This plate joins the pedestal of a heavy robot arm to a concrete floor.

- A steel column, 559 mm outside with a 12.5 mm wall, stands upright on its centre and is welded on.
- Four upright gussets, 20 mm thick, run out along the plate's diagonals to 547.5 mm from the centre, and are welded on too.
- The floor takes M24 anchors; their number and places are open.
- In a crash the column brings an overturning moment of 75 kNm, in any direction.
- Floor space: 1,000 × 1,000 mm.
- Fitters handle the plate by its edges.
- 100 a year.

The crash moment settles the anchors. Eight stand at 390 and 250 mm from the centre lines, one on either side of each gusset. If the plate tips about one edge, the farthest pair is 840 mm away and each anchor pulls 75 / 2.95 = 25 kN.

An anchor lies 89 mm from the gusset's face. Spread over twice that width, 25 kN bends 20 mm plate to about 190 MPa, below the 225 MPa yield of S235 at this thickness and only in a crash.

The plate is 900 mm square, which leaves 60 mm from anchor to edge and carries the gussets' full length. A 460 mm centre hole still leaves 37 mm of plate inside the column for support.

It is a flat weldable outline, so it is laser-cut. Corners are rounded to 30 mm, and the outline and the anchor holes' upper mouths have 0.5 mm chamfers for the hands. The centre hole has them too, on both sides: left sharp, its edges could cut a fitter who grips the plate there.

CAD program (CadQuery, mm):

```python
"""Foot plate."""

import cadquery as cq

EDGE = 0.5
CLEARANCE = {3: 3.4, 4: 4.5, 5: 5.5, 6: 6.6, 8: 9, 10: 11, 12: 13.5, 16: 17.5, 20: 22, 24: 25}


def corners_of(x, y):
    return [(x, y), (-x, y), (-x, -y), (x, -y)]


PLATE_T = 20
FOOT_W, ANCHOR_AT = 900, (390, 250)

result = (
    cq.Workplane("XY")
    .box(FOOT_W, FOOT_W, PLATE_T, centered=(True, True, False))
    .edges("|Z")
    .fillet(30)
    .faces(">Z")
    .workplane(origin=(0, 0, PLATE_T))
    .hole(460)
    .faces("|Z")
    .edges()
    .chamfer(EDGE)
    .faces(">Z")
    .workplane(origin=(0, 0, PLATE_T))
    .pushPoints(corners_of(*ANCHOR_AT) + corners_of(*ANCHOR_AT[::-1]))
    .cskHole(CLEARANCE[24], CLEARANCE[24] + 2 * EDGE, 90)  # M24 floor anchors
)
```
